This cover closes an indoor toy drone's central body over battery, board and motors. Datum: body axis, z up from the floor, front −y; mm. 200,000 a year.

- Frame below: drum radius 15.5, seam z 14.6, rising to z 18.5 at radius 40.6. Diagonal arms 7 wide, 5 at radius 30.7; 1.4 screws at radius 23.5, bosses z 19.4. Wire pairs enter on the axes.
- Ø6 motors at radius 34.65, tops z 22.9, to be kept in; Ø3 hubs; blades sweep radius 18.1 above z 26.
- Cell 17×7.5, centre y −5, top z 33.1, 1 mm pad.
- Board y 4.4–5.2, 26 wide up to z 24.4 and 19.6 above, top z 38.4, pushed up with 20 N by the charging plug.
- Ø3 lamp at y −7.5, Ø3.8×1 flange seated at z 41.4.
- Sensor holder on z 42.4: screws (±5.2,7.4), Ø5.2 tube y 6.8, 4.9 wide slot to y 11.1, posts (±3.6,15.8) taking 15 N.

One moulding covers body, arms and motors, so a single set of four screws closes everything. It is polypropylene with 0.7 mm walls, because the drone has to lift it.

Above the shoulder the body narrows to a turret of 13.3 mm radius. The blades come within 16.6 mm of the axis, so they clear it by 3.3 mm. Caps stand 0.35 mm over the motors; their 4.2 mm holes pass the hubs but not the cans.

Two forks with 3 mm mouths gather the board's top edge and grip it. The edge bears on their roots, which carry the 20 N into the deck, and the drum is thicker over the arm openings that weaken it. Two wells sink from the deck to z 34.1 and press on the cell's pad; ribs guide the cell's top.

The lamp goes in from below until a small tongue snaps in under its flange, which it overlaps by 0.35 mm. The clip under the deck pinches the lamp's two 0.5 mm wires, which are pressed in side by side: its prongs stand 0.9 mm apart, 0.1 mm less than the pair is wide. A gap of 1.06 mm would leave the pair loose by 0.06 mm. Two outside buttresses support the holder just in front of its posts.

CAD program (FreeCAD, mm):

```python
"""Pod shell."""

import math

import FreeCAD as App
import Part
from FreeCAD import Vector

DRAFT = 0.7
LEAN = math.tan(math.radians(DRAFT))
PP_WALL = 0.7
ROTOR_PITCH = 49
ROTOR_R = ROTOR_PITCH / math.sqrt(2)
MOTOR_D = 6
MOTOR_TOP = 22.9
PILOT_D = 1.1
PILOT_DEPTH = 4.85
CLEAR_D = 1.6
HEAD_ROOM_D = 3.1
BOSS_D = 3
POD_R, BELLY_Z, SEAM_Z = 15.5, 4.4, 14.6
DISH = [(POD_R, SEAM_Z), (40.6, 18.5), (50.2, 20.8), (60, 22)]  # radius, height
ARM_W, ARM_END_W, ARM_H, ARM_TOP, ARM_ROOF, ARM_BLEND = 7, 5, 2.3, 21.4, 0.9, 0.8
ARM_Z = SEAM_Z - ARM_H
ARM_SCREW_R, ARM_BOSS_TOP = 23.5, 19.4
SOCKET_R = 3.95
ARM_TAPER = (ARM_W - ARM_END_W) / (ROTOR_R - SOCKET_R - POD_R)
LED_D = 3
LED_FLANGE_D = 3.8
LED_FLANGE_H = 1
LED_SEAT_D = LED_D - 0.09  # push fit in polypropylene
SHOULDER_Z, STEP_Z, STEP_W, STEP_RAMP = 26, 27.2, 10, 40
TURRET_R, DECK_R, DECK_Z = 13.3, 12.2, 42.4
FACET_W, NOTCH_TOP = 6.3, 17.1
CAP_R, CAP_TOP, CAP_HOLE_D = 4.05, MOTOR_TOP + 0.35 + PP_WALL, 4.2
LAMP_Y, LAMP_TUBE_D, LAMP_TUBE_TOP, LAMP_Z = -7.5, 6.3, 44.6, 41.4
SCOOP_Z, SCOOP_R = 36.6, (5.4, 6.3)
LAMP_SEAT_TOP = LAMP_Z + 1.8
BARB_R, BARB_Z = LED_FLANGE_D / 2 - 0.35, LAMP_Z - LED_FLANGE_H - 0.15
TONGUE_R, TONGUE_W, TONGUE_T, TONGUE_Z = 2.05, 1.3, 0.8, BARB_Z - 1.5
TONGUE_GAP, WINDOW_DRAFT = 0.55, 3
POST_X = 3.6
PLUG_SLOT_W = 4.9
PLUG_SLOT_Y = (9.5, 11.1)
UP_EYE_Y = 6.8
UP_EYE_TUBE_D = 5.2
HOLDER_SCREWS = [(-5.2, 7.4), (5.2, 7.4)]
BUTTRESS_T, BUTTRESS_Y = 1.35, 14.7  # at its foot, on the drum's wall
FLOOR_Z = BELLY_Z + PP_WALL
PAD_FITTED = 1
CELL_W, CELL_T, CELL_H, CELL_Y, CELL_Z = 17, 7.5, 27, -5, FLOOR_Z + PAD_FITTED  # 751725 pouch with 2 for its protection circuit
CELL_TOP = CELL_Z + CELL_H
CELL_PLAY = 0.2
SEAT_Z, SEAT_X, SEAT_Y, SEAT_W, SEAT_L, SEAT_CORNER = CELL_TOP + PAD_FITTED, 5.75, -3.85, 3.7, 5.9, 0.8
GUIDE_T, GUIDE_FLARE, GUIDE_Z, FRONT_GUIDE_X, REAR_GUIDE_Z = 1.25, 2, 23, 3.4, 28.6  # ribs round the cell's top
BOARD_T = 0.8
BOARD_BACK = 5.2
BOARD_TOP = 38.4
BOARD_Y = BOARD_BACK - BOARD_T / 2
SLOT_GRIP = BOARD_T - 0.09
FORK_X, FORK_T, FORK_MOUTH, FORK_LAND, FORK_Z = 8.5, 1, 3, 1.2, 35
CLIP_X, CLIP_Z = -3.2, 39.3
WIRE_D = 0.5


def dish(r):
    """Height of the lower frame's top at radius r."""
    return SEAM_Z + sum((z1 - z0) * (min(max(r, r0), r1) - r0) / (r1 - r0) for (r0, z0), (r1, z1) in zip(DISH, DISH[1:]))


def placed(shape, x, y, turn=0):
    """A copy turned about z, then moved to (x, y)."""
    return shape.rotated(Vector(0, 0, 0), Vector(0, 0, 1), turn).translated(Vector(x, y, 0))


def copies(shape, start=0):
    """Four copies about z, the first at this angle."""
    return [placed(shape, 0, 0, start + 90 * k) for k in range(4)]


def side_face(profile, corner=None, radius=0):
    """A face of (x, z) in the XZ plane; the corner with this number may be rounded."""
    points = [Vector(x, 0, z) for x, z in profile]
    if corner is None:
        return Part.Face(Part.makePolygon(points + points[:1]))
    tip = points[corner]
    back = (points[corner - 1] - tip).normalize()
    ahead = (points[corner + 1] - tip).normalize()
    half = back.getAngle(ahead) / 2
    start = tip + back * (radius / math.tan(half))
    end = tip + ahead * (radius / math.tan(half))
    middle = tip + (back + ahead).normalize() * (radius / math.sin(half) - radius)
    outline = Part.makePolygon([end, *points[corner + 1:], *points[:corner], start])
    return Part.Face(Part.Wire([*outline.Edges, Part.Arc(start, middle, end).toShape()]))


def turned(profile, start=0, corner=None, radius=0):
    """A profile of (r, z) revolved about z, with its seam at the angle start."""
    body = side_face(profile, corner, radius).revolve(Vector(0, 0, 0), Vector(0, 0, 1), 360)
    return placed(Part.makeSolid(body), 0, 0, start)


def post(d, z0, z1, at=(0, 0)):
    """A round post or core pin, d across at z0, drafted toward z1."""
    return placed(turned([(0, z0), (d / 2, z0), (d / 2 - abs(z1 - z0) * LEAN, z1), (0, z1)]), *at)


def pilot(mouth, way, at=(0, 0)):
    """A screw's pilot hole with its lead-in, from this height upward (1) or downward (-1)."""
    r, floor = PILOT_D / 2, mouth + way * PILOT_DEPTH
    return placed(turned([(0, mouth), (r + 0.2, mouth), (r + 0.02, mouth + way * 0.2), (r - 0.02, floor), (0, floor)]), *at)


def block(x0, x1, y0, y1, z0, z1):
    """A box with these sides at z0, drafted toward z1."""
    x, y, z = abs(x1 - x0) / 2, abs(y1 - y0) / 2, abs(z1 - z0) / 2
    less = 2 * z * LEAN
    body = Part.makeWedge(-x, -z, -y, less - y, less - x, x, z, y, y - less, x - less)
    body.Placement = App.Placement(Vector((x0 + x1) / 2, (y0 + y1) / 2, (z0 + z1) / 2),
                                   App.Rotation(Vector(1, 0, 0), math.copysign(90, z1 - z0)))
    return body


def rectangle(x0, x1, y0, y1, z):
    """A rectangular wire at height z."""
    return Part.makePolygon([Vector(x0, y0, z), Vector(x1, y0, z), Vector(x1, y1, z), Vector(x0, y1, z), Vector(x0, y0, z)])


def rounded_block(long, wide, corner, z0, z1):
    """A box about z with round corners, of these sizes at z0 and drafted toward z1."""
    x, y = long / 2 - corner, wide / 2 - corner
    wires = []
    for z, r in ((z0, corner), (z1, corner - abs(z1 - z0) * LEAN)):
        arcs = []
        for cx, cy, angle in ((x, y, 0), (-x, y, 90), (-x, -y, 180), (x, -y, 270)):
            turns = [math.radians(angle + t) for t in (0, 45, 90)]
            arcs.append(Part.Arc(*[Vector(cx + r * math.cos(t), cy + r * math.sin(t), z) for t in turns]).toShape())
        edges = []
        for k in range(4):
            edges += [Part.makeLine(arcs[k - 1].Vertexes[-1].Point, arcs[k].Vertexes[0].Point), arcs[k]]
        wires.append(Part.Wire(edges))
    return Part.makeLoft(wires, True, True)


def beam(width, x0, x1, z0, z1, taper=0):
    """A beam along x, this wide at z0 and drafted toward z1, that narrows by taper from the pod's wall outward."""
    wires = []
    for x in (x0, x1):
        near = (width - taper * (x - POD_R)) / 2
        far = near - abs(z1 - z0) * LEAN
        wires.append(Part.makePolygon([Vector(x, -near, z0), Vector(x, near, z0), Vector(x, far, z1), Vector(x, -far, z1), Vector(x, -near, z0)]))
    return Part.makeLoft(wires, True, True)


def plate(profile, width):
    """A side view of (x, z), this wide across y."""
    return side_face(profile).translated(Vector(0, -width / 2, 0)).extrude(Vector(0, width, 0))


def under_dish(drop=0, reach=70):
    return turned([(0, -20), (reach, -20), (reach, dish(reach) - drop), *((r, z - drop) for r, z in reversed(DISH)), (0, SEAM_Z - drop)])


def turret_r(z):
    return TURRET_R + (DECK_R - TURRET_R) * (z - SHOULDER_Z - 0.8) / (DECK_Z - SHOULDER_Z - 0.8)


def pod_form(wall):
    """Drum, shoulder and turret; with a wall, the room in them."""
    side = [(0, ARM_Z), (POD_R + 0.03 - wall, ARM_Z), (POD_R - 0.15 - wall, SHOULDER_Z - 0.8 * wall), (TURRET_R - wall, SHOULDER_Z + 0.8 - 0.8 * wall),
            (DECK_R - wall, DECK_Z - wall), (0, DECK_Z - wall)]
    if wall:
        return turned(side, 45)
    return turned(side, 45, corner=2, radius=0.8)


def shoulder_step(wall):
    """On +x: a step on the shoulder with ramped ends; with a wall, the room in it."""
    inner, r, top, low = TURRET_R - 0.5 - 2 * wall, POD_R - 0.2 - wall, STEP_Z - wall, SHOULDER_Z - 1
    half = STEP_W / 2 - wall * math.tan(math.radians(STEP_RAMP / 2))
    run = 1 / math.tan(math.radians(STEP_RAMP))
    ends = [(-half - (top - low) * run, low), (half + (top - low) * run, low), (half - run, top + 1), (run - half, top + 1)]
    ring = turned([(inner, low), (r, low), (r - 0.03, top), (inner, top)], 180, corner=2, radius=1 - wall)
    return ring.common(placed(plate(ends, POD_R), POD_R, 0, 90))


def arm_lintel():
    """On +x: the drum is thicker over an arm's tunnel, where a push on the charging plug bends it."""
    inner, low, top = POD_R - PP_WALL - 0.55, ARM_TOP - ARM_ROOF, SHOULDER_Z - 0.3
    ring = turned([(inner + 0.1, low), (POD_R - 0.4, low), (POD_R - 0.6, top), (inner, top)], 180)
    return ring.common(block(0, POD_R + 1, -ARM_W / 2 - 0.4, ARM_W / 2 + 0.4, top + 1, low - 1))


def scoop(wall):
    low, high = SCOOP_R
    slope = (high - low) / (DECK_Z - SCOOP_Z)
    return placed(turned([(0, SCOOP_Z - wall), (low + wall * (1.05 - slope), SCOOP_Z - wall), (high + 1.05 * wall + slope, DECK_Z + 1), (0, DECK_Z + 1)], -90), 0, LAMP_Y)


def arm_cover(wall):
    """On +x: the arm's cover and the motor's cap; with a wall, the room under them."""
    cover = beam(ARM_W + 0.1 - 2 * wall, POD_R - 3.5, ROTOR_R - 1.5, ARM_Z, ARM_TOP - wall * ARM_ROOF / PP_WALL, taper=ARM_TAPER)
    if wall:
        cap = post(MOTOR_D + 0.6, ARM_Z, CAP_TOP - wall, (ROTOR_R, 0))
    else:
        cover = cover.makeFillet(0.6, [e for e in cover.Edges if e.CenterOfMass.z > ARM_TOP - 0.1 and e.Length > 10])
        cap = placed(turned([(0, ARM_Z), (CAP_R + 0.05, ARM_Z), (CAP_R - 0.1, CAP_TOP - 0.4), (CAP_R - 0.5, CAP_TOP), (0, CAP_TOP)]), ROTOR_R, 0)
    return cover.fuse(cap).removeSplitter()


def seat_wells(wall):
    """Two wells in the deck, over the cell's pad."""
    well = rounded_block(SEAT_W + 2 * wall, SEAT_L + 2 * wall, SEAT_CORNER + wall, DECK_Z + 0.5, SEAT_Z + PP_WALL - wall)
    return [placed(well, way * SEAT_X, SEAT_Y) for way in (-1, 1)]


def cell_guide(tip, root, top, reach):
    """A rib on the cell's face at x = 0. It hangs from top, where it begins at root, to tip, and flares there to gather a cell that leans."""
    face = [(root, SEAT_Z), (0, SEAT_Z), (0.1, tip + 1.5 * GUIDE_FLARE), (GUIDE_FLARE, tip), (GUIDE_FLARE + 0.5, tip)]
    side = [(root, top), *face, (reach, tip + 0.8 * (reach - GUIDE_FLARE)), (reach + 0.1, top)]
    return block(-2, reach + 1, -GUIDE_T / 2, GUIDE_T / 2, DECK_Z, tip - 1).common(plate(side, 2 * GUIDE_T))


def deck_fittings():
    """On +x, under the deck: a boss for the holder, a fork that gathers and grips the board's top, and three ribs round the cell's."""
    (x, y), top, land = HOLDER_SCREWS[1], DECK_Z - 0.5, BOARD_TOP - FORK_LAND
    front, back, side = CELL_Y - CELL_T / 2 - CELL_PLAY, CELL_Y + CELL_T / 2 + CELL_PLAY, CELL_W / 2 + CELL_PLAY
    jaw = [(SLOT_GRIP / 2, BOARD_TOP), (SLOT_GRIP / 2, land), (FORK_MOUTH / 2, FORK_Z)]
    boss = post(BOSS_D + 0.1, top, DECK_Z - PILOT_DEPTH - 0.75, (x, y))
    fork = block(FORK_X - FORK_T / 2, FORK_X + FORK_T / 2, BOARD_Y - FORK_MOUTH / 2 - 0.6, POD_R, top, FORK_Z)
    fork = fork.cut(placed(plate([*jaw, *((-u, z) for u, z in reversed(jaw))], 2 * FORK_T), FORK_X, BOARD_Y, 90))
    fittings = boss.fuse([
        block(x - 0.5, x + 0.5, y, POD_R, top, DECK_Z - 4.3),
        fork,
        placed(cell_guide(GUIDE_Z, -0.8, top, 5.5), side, CELL_Y + 0.5),
        placed(cell_guide(GUIDE_Z, -0.1, SCOOP_Z - 0.3, 5.6), FRONT_GUIDE_X, front, -90),
        placed(cell_guide(REAR_GUIDE_Z, 0.4, top, GUIDE_FLARE + 0.55), SEAT_X, back, 90),
        block(SEAT_X - 1.1, SEAT_X + 1.1, back + 0.03, back + 0.03 + PP_WALL, SEAT_Z + 0.3, REAR_GUIDE_Z + 1.5 * GUIDE_FLARE + 0.2),
    ]).removeSplitter()
    return fittings.common(pod_form(PP_WALL / 2).fuse(copies(shoulder_step(PP_WALL / 2))).removeSplitter())


def lead_clip():
    """Two prongs, higher than the board's top edge and just in front of it, that pinch the lamp's pair, so that it lies taut between the cell's seats. Their gap is 0.1 narrower than the pair."""
    prong = [(WIRE_D - 0.05, DECK_Z - 0.5), (WIRE_D - 0.05, CLIP_Z + 0.5), (WIRE_D + 0.35, CLIP_Z), (WIRE_D + 0.75, CLIP_Z), (WIRE_D + 0.8, DECK_Z - 0.5)]
    return [placed(plate(prong, 0.8), CLIP_X, BOARD_Y - 1, turn) for turn in (0, 180)]


def lamp_window():
    """About the lamp's axis: a window in the back of its tube, from the pod's room up to the rim."""
    half, back, low = TONGUE_W / 2 + TONGUE_GAP, LAMP_TUBE_D / 2 + 0.2, SCOOP_Z - 1
    more = (LAMP_SEAT_TOP - low) * math.tan(math.radians(WINDOW_DRAFT))
    return Part.makeLoft([rectangle(-half, half, 0, back, LAMP_SEAT_TOP),
                          rectangle(-half - more, half + more, -more, back + more, low)], True, True)


def lamp_tongue():
    """About the lamp's axis: a tongue that hangs from the rim into that window, and springs back with its barb under the flange."""
    back = TONGUE_R + TONGUE_T
    side = [(BARB_R, BARB_Z), (TONGUE_R - 0.05, BARB_Z), (TONGUE_R, LAMP_SEAT_TOP), (back, LAMP_SEAT_TOP), (back - 0.08, TONGUE_Z), (TONGUE_R + 0.02, TONGUE_Z), (BARB_R, BARB_Z - 0.3)]
    tongue = plate(side, 2 * TONGUE_W).common(block(0, LAMP_TUBE_D, -TONGUE_W / 2, TONGUE_W / 2, LAMP_SEAT_TOP, TONGUE_Z - 1))
    return placed(tongue, 0, 0, 90)


def make_pod_shell():
    room = pod_form(PP_WALL).cut([scoop(PP_WALL), *seat_wells(PP_WALL)])
    room = room.fuse(copies(shoulder_step(PP_WALL + 0.1))).removeSplitter()
    room = room.fuse(copies(arm_cover(PP_WALL), 45)).removeSplitter()

    # Drum, and the arms' covers blended into it
    shell = pod_form(0).fuse(copies(arm_cover(0), 45)).removeSplitter()
    roots = []
    for edge in shell.Edges:
        middle = edge.valueAt((edge.FirstParameter + edge.LastParameter) / 2)
        if ARM_Z + 1 < middle.z < ARM_TOP + 0.1 and abs(math.hypot(middle.x, middle.y) - POD_R) < 0.3:
            roots.append(edge)
    shell = shell.makeFillet(ARM_BLEND, roots)

    # Steps on the shoulder, the front facet, and two buttresses that carry the holder's guard posts
    shell = shell.fuse(copies(shoulder_step(0))).removeSplitter()
    facet = []
    for width, z in ((FACET_W, SHOULDER_Z), (FACET_W - 0.3, SCOOP_Z - 1)):
        front = -turret_r(z) - 0.05
        facet.append(rectangle(-width / 2, width / 2, front, front + 2, z))
    shell = shell.fuse(Part.makeLoft(facet, True, True)).removeSplitter()
    buttresses = [block(x - BUTTRESS_T / 2, x + BUTTRESS_T / 2, DECK_R - 2, BUTTRESS_Y, SHOULDER_Z - 1, DECK_Z) for x in (-POST_X, POST_X)]
    shell = shell.fuse(buttresses).removeSplitter()
    shell = shell.cut([scoop(0), *seat_wells(0)])
    shell = shell.cut(room)

    # Lamp tube: the lamp goes in from below, up to its flange, and the tongue snaps in behind it
    shell = shell.fuse(post(LAMP_TUBE_D + 0.1, SCOOP_Z - 0.4, LAMP_TUBE_TOP, (0, LAMP_Y))).removeSplitter()
    bore = turned([(0, SCOOP_Z - 2), (2.45, SCOOP_Z - 2), (2.35, LAMP_Z), (LED_SEAT_D / 2 + 0.25, LAMP_Z), (LED_SEAT_D / 2, LAMP_Z + 0.3),
                   (LED_SEAT_D / 2, LAMP_SEAT_TOP), (2.15, LAMP_SEAT_TOP), (2.2, LAMP_TUBE_TOP), (0, LAMP_TUBE_TOP)], 90)
    shell = shell.cut(placed(bore, 0, LAMP_Y))
    shell = shell.cut(placed(lamp_window(), 0, LAMP_Y))
    shell = shell.fuse(placed(lamp_tongue(), 0, LAMP_Y)).removeSplitter()

    # Lintels, screw wells in the arms, holes for the propellers' hubs, notches for the sensor wires
    shell = shell.fuse(copies(arm_lintel(), 45)).removeSplitter()
    well = post(HEAD_ROOM_D + 2 * PP_WALL + 0.5, ARM_TOP - 0.5, ARM_BOSS_TOP, (ARM_SCREW_R, 0))
    shell = shell.fuse(copies(well, 45)).removeSplitter()
    head_room = post(HEAD_ROOM_D + 0.1, ARM_TOP, ARM_BOSS_TOP + PP_WALL, (ARM_SCREW_R, 0))
    shell = shell.cut(copies(head_room, 45))
    screw_hole = Part.makeCylinder(CLEAR_D / 2, 2 * ARM_TOP, Vector(ARM_SCREW_R, 0, -ARM_TOP))
    hub_hole = Part.makeCylinder(CAP_HOLE_D / 2, 3, Vector(ROTOR_R, 0, CAP_TOP - 1.5))
    shell = shell.cut(copies(screw_hole, 45) + copies(hub_hole, 45))
    notch = placed(block(-2, 2, -0.75, 0.75, ARM_Z, NOTCH_TOP), POD_R, 0)
    shell = shell.cut(copies(notch))
    shell = shell.cut(under_dish())

    # Fittings under the deck, the holder's pilot holes, and an opening for its tube and the receiver's plug
    fittings = deck_fittings()
    shell = shell.fuse([fittings, fittings.mirror(Vector(0, 0, 0), Vector(1, 0, 0)), *lead_clip()]).removeSplitter()
    shell = shell.cut([pilot(DECK_Z, -1, at) for at in HOLDER_SCREWS])
    eye = Part.makeCylinder(UP_EYE_TUBE_D / 2 + 0.15, PP_WALL, Vector(0, UP_EYE_Y, DECK_Z - PP_WALL))
    slot = Part.makeBox(PLUG_SLOT_W, PLUG_SLOT_Y[1] - UP_EYE_Y, PP_WALL, Vector(-PLUG_SLOT_W / 2, UP_EYE_Y, DECK_Z - PP_WALL))
    return shell.cut(eye.fuse(slot).removeSplitter())


result = make_pod_shell()
Part.show(result)
```
